- This is the dark side window of a toy ambulance, fitted from inside the body. One is needed on each side.
- Datum: y along the truck; z up from the floor.
- Opening in the body's wall: y -25 to 18.5, z 59.5 to 76.
- The wall carries two 2.4 mm studs that point inward, at y -18 and 8, both at z 57. They can be headed over a plate about 1 mm thick.
- A tube 17.1 mm across crosses the window, with its axis at y -7.5, z 77.
- A screw tube, 9 mm across, stands behind the wall at y 16.9, z 50.8.
- Inside the body there is room from y -30 to 21 and from z 54.2, where ribs end, up to z 80.
- Load: a child's finger pushing from outside; drops from 850 mm.
- Quantity: 200,000 a year.

A flat plate is enough for a push from inside, which the wall around the opening takes. Against one from outside the studs alone would fail, because both sit at its lower edge and nothing backs its top: a finger's 50 N at z 70, 13 mm above the studs, would put 650 N·mm on the 33 x 1.1 mm section left at the stud holes, or 97 MPa, and ABS yields at about 45 MPa. So the plate's lap is also cemented with solvent to the wall, which is ABS too, all round the opening; the lower edge is included, as the studs leave 26 mm of it free between them.

The plate then spans the opening's height of 16.5 mm, and the same 50 N, over a 10 mm fingertip, puts 128 N·mm on it at z 70. Behind the tube's slot, 21.8 mm of plate take that at 29 MPa. In front of it only 13.3 mm are left, which alone would see 48 MPa; but the front end's lap runs along that strip, and a tenth of the push carried there brings it down to 43 MPa. The top lap of that strip, 10 x 1.5 mm, holds 32 N, or about 2 MPa on average. But the push peels it off the wall: the pull acts at the opening's edge, 0.75 mm from the lap's middle, and makes the stress there four times as high, about 8.5 MPa. A sound solvent joint in ABS bears that too, but the cement must reach right to that edge. The plate is moulded in dark ABS with polished faces, 1.1 mm thick to suit the studs.

The plate laps the opening by 1.5 mm at the top and both ends. Below, it reaches down to z 54.5 to take in the two stud holes, 2.55 mm each. Towards the rear, its lower edge steps up to z 58: at 54.5 it would run into the screw tube, whose top is at about 55.3.

An 18 mm slot, open at the top and round at the bottom, passes the tube with 0.45 mm a side. Either face can lie against the wall, so one moulding serves both sides of the truck.

The part in FreeCAD (millimetres):

```python
"""Ambulance pane."""

import math
import FreeCAD as App
import Part
from FreeCAD import Vector

DRAFT = 1
DOWEL = 2.4
STAKE_PLAY = 0.15
PANE = 1.1
AMBULANCE_WINDOW, PANE_PEGS = (-25, 18.5, 59.5, 76), [(-18, 57), (8, 57)]
ANKLE_Z = 77
LEG_Y = -7.5


def sketch(points, x, inset=0):
    """A closed outline at x through corners (y, z, radius), counter-clockwise, drawn inset inside them."""
    corners, arcs = [Vector(x, p[0], p[1]) for p in points], []
    for k, here in enumerate(corners):
        come = (here - corners[k - 1]).normalize()
        go = (corners[(k + 1) % len(corners)] - here).normalize()
        turn = math.atan2(come.cross(go).x, come.dot(go))
        side = 1 if turn > 0 else -1
        inward = Vector(0, -come.z - go.z, come.y + go.y).normalize()
        tip = here + inward * (inset / math.cos(turn / 2))
        r = points[k][2] - side * inset
        reach = r * math.tan(abs(turn) / 2)
        mid = tip + inward * (side * r * (1 / math.cos(turn / 2) - 1))
        arcs.append((tip - come * reach, mid, tip + go * reach))
    edges = []
    for (start, mid, end), following in zip(arcs, arcs[1:] + arcs[:1]):
        edges.append(Part.Arc(start, mid, end).toShape())
        edges.append(Part.LineSegment(end, following[0]).toShape())
    return Part.Wire(edges)


def rect(u0, u1, v0, v1, r):
    return [(u0, v0, r), (u1, v0, r), (u1, v1, r), (u0, v1, r)]


def lean(height, draft=DRAFT):
    return abs(height) * math.tan(math.radians(draft))


y0, y1, z0, z1 = AMBULANCE_WINDOW

# staked on the wall's studs, and cemented to the wall all round the opening
outline = [(y0 - 1.5, z0 - 5, 1.5), (y1 - 8.5, z0 - 5, 1), (y1 - 6, z0 - 1.5, 1), (y1 + 1.5, z0 - 1.5, 1),
           (y1 + 1.5, z1 + 1.5, 1.5), (y0 - 1.5, z1 + 1.5, 1.5)]
pane = Part.makeLoft([sketch(outline, -PANE / 2), sketch(outline, PANE / 2, lean(PANE))], True, True)

leg = Part.Face(sketch(rect(LEG_Y - 9, LEG_Y + 9, ANKLE_Z - 9, z1 + 15, 8.9), -PANE))
pane = pane.cut(leg.extrude(Vector(2 * PANE, 0, 0)))

for y, z in PANE_PEGS:
    pane = pane.cut(Part.makeCylinder((DOWEL + STAKE_PLAY) / 2, 2 * PANE, Vector(-PANE, y, z), Vector(1, 0, 0)))

result = pane
Part.show(result)
```
